- Lies under the heads of two M6 × 12 bolts that hold a removable hose cover on a crawler's tail boom, one strap on each side.
- The bolts are 76 mm apart, 18 mm above the lower edge of the cover's side flap. The flap is 106 mm long and 4 mm thick; the bolts lie 16 and 14 mm from its ends.
- Behind the flap the bolts screw into 6 mm plate, and all of that thread should be used.
- A person may step on the cover: 1 kN, shared by four bolts.
- Taken off in the field with wet gloves.
- 120 a year, outdoors and under water.

Two loose washers would do the same work but are easily dropped in the water, so one strap serves both bolts.

The bolt length gives the thickness: 12 - 4 - 6 leaves 2 mm. At 250 N a bolt the load is small, and S235 is enough. It is laser-cut with two 6.6 mm holes. Bare, it would rust outdoors and under water, so its cut edges are broken 0.4 mm, which also spares the gloves, and it is then painted all over.

The strap is 18 mm wide, so it reaches well past the 10 mm bolt heads and spreads their pressure on the painted flap. With fully round ends it is 94 mm long. It stays at least 5 mm inside each end of the flap and 9 mm above its lower edge, and has no corner to catch a glove or a hose.

The part in build123d (millimetres):

```python
"""Boom strap.

X runs aft along the boom, from 212 mm before the front end of the cover's flap.
Y = 0 is the line through both bolts, 18 mm above the flap's lower edge; Z = 0 is the middle of the strap's thickness.
"""

from build123d import *

def grid(xs, ys):
    return [(x, y) for x in xs for y in ys]


BOOM_BOLTS = (228, 304)
BOOM_STRAP = (18, 2)


def circles(points, d):
    with BuildSketch() as sketch:
        with Locations(*points):
            Circle(d / 2)
    return sketch.sketch


with BuildPart() as part:
    with BuildSketch():
        with Locations((sum(BOOM_BOLTS) / 2, 0)):
            SlotCenterToCenter(BOOM_BOLTS[1] - BOOM_BOLTS[0], BOOM_STRAP[0])
        add(circles(grid(BOOM_BOLTS, [0]), 6.6), mode=Mode.SUBTRACT)
    extrude(amount=BOOM_STRAP[1] / 2, both=True)

result = part.part
```
